This part closes the top of a hand press's cylinder and lets the oil in. Heights are from the shoulder inside the barrel's mouth.

- Barrel: honed 63 mm bore below the shoulder, with a 20 degree lead-in 2.5 mm long. Above it, a 68.5 mm relief to 6 mm, then an M68x2 thread to the mouth at 30 mm.
- The returning piston comes to rest against this part, 20 mm below the shoulder. Oil must get over the piston at once when pumping starts again.
- Line: a G1/4 nipple on the axis, from above, reaching 10 mm in and sealed by an 18 mm copper washer.
- Oil at up to 68 MPa, which is 213 kN on the bore. No leakage.
- It is tightened from above and comes out for new seals.
- Damp garages; 2,000 a year.

The cap has to carry 213 kN and still unscrew, so it is a solid plug turned from C45 bar and blackened. Its 30 mm head fills the barrel's thread. With about 22.7 mm engaged and half of that length taken as metal, the threads see some 90 MPa in shear.

A 20 mm spigot of 62.92 mm reaches down to the piston's stop. It carries the seal below the thread, so the thread stays dry. The groove is 6 mm wide with a 57.3 mm floor. It takes a 57x3.5 O-ring at 0.65 mm squeeze, and a 1.5 mm backup ring above it to close the gap.

A recess 40 mm across and 2 mm deep lets oil act on 1,257 mm² of the resting piston, where the 6 mm passage alone would give 28 mm². The top ends flush with the barrel, so it is turned by two 6 mm holes for a pin spanner. Spigot and groove are cut first, then thread and port.

The part in OpenSCAD (millimetres):

```openscad
// Cap. Here z = 0 is the spigot's lower end, 20 mm below the barrel's shoulder.

$fn = 96;

bore_d = 63;
cap_thread = 68;
cap_l = 50;
cap_head = 30;
cap_groove_d = 57.3;
cap_groove = [7.5, 13.5];
cap_recess = [40, 2];  // lets the oil spread over the piston
cap_chamfer = 1.3;
spanner_hole = 6;
spanner_depth = 6;
cap_spanner_r = 22;
port_d = 13.157;
port_pitch = 1.337;
port_depth = 13;
line_d = 6;

spigot = bore_d - 0.08;
tap_drill_d = round((port_d - port_pitch + 0.01) * 10) / 10;
eps = 0.01;

// A drill that has gone down from the origin to a depth, with its point below that.
module drill(d, deep, point = 140) {
    tip = d / 2 / tan(point / 2);
    rotate_extrude()
        polygon([[0, eps], [d / 2, eps], [d / 2, -deep], [0, -deep - tip]]);
}

module body() {
    rotate_extrude()
        polygon([
            [0, 0],
            [spigot / 2 - cap_chamfer, 0],
            [spigot / 2, cap_chamfer],
            [spigot / 2, cap_groove[0]],
            [cap_groove_d / 2, cap_groove[0]],
            [cap_groove_d / 2, cap_groove[1]],
            [spigot / 2, cap_groove[1]],
            [spigot / 2, cap_l - cap_head],
            [cap_thread / 2, cap_l - cap_head],
            [cap_thread / 2, cap_l - cap_chamfer],
            [cap_thread / 2 - cap_chamfer, cap_l],
            [0, cap_l]
        ]);
}

module cap() {
    difference() {
        body();

        translate([0, 0, -eps])
            cylinder(d = cap_recess[0], h = cap_recess[1] + eps);
        translate([0, 0, -eps])
            cylinder(d = line_d, h = cap_l + 2 * eps);

        // The blind tapped port
        translate([0, 0, cap_l - port_depth])
            cylinder(d = port_d, h = port_depth + eps);
        translate([0, 0, cap_l])
            drill(tap_drill_d, port_depth + 2 * port_pitch);

        for (x = [-cap_spanner_r, cap_spanner_r])
            translate([x, 0, cap_l])
                drill(spanner_hole, spanner_depth, 118);
    }
}

cap();
```
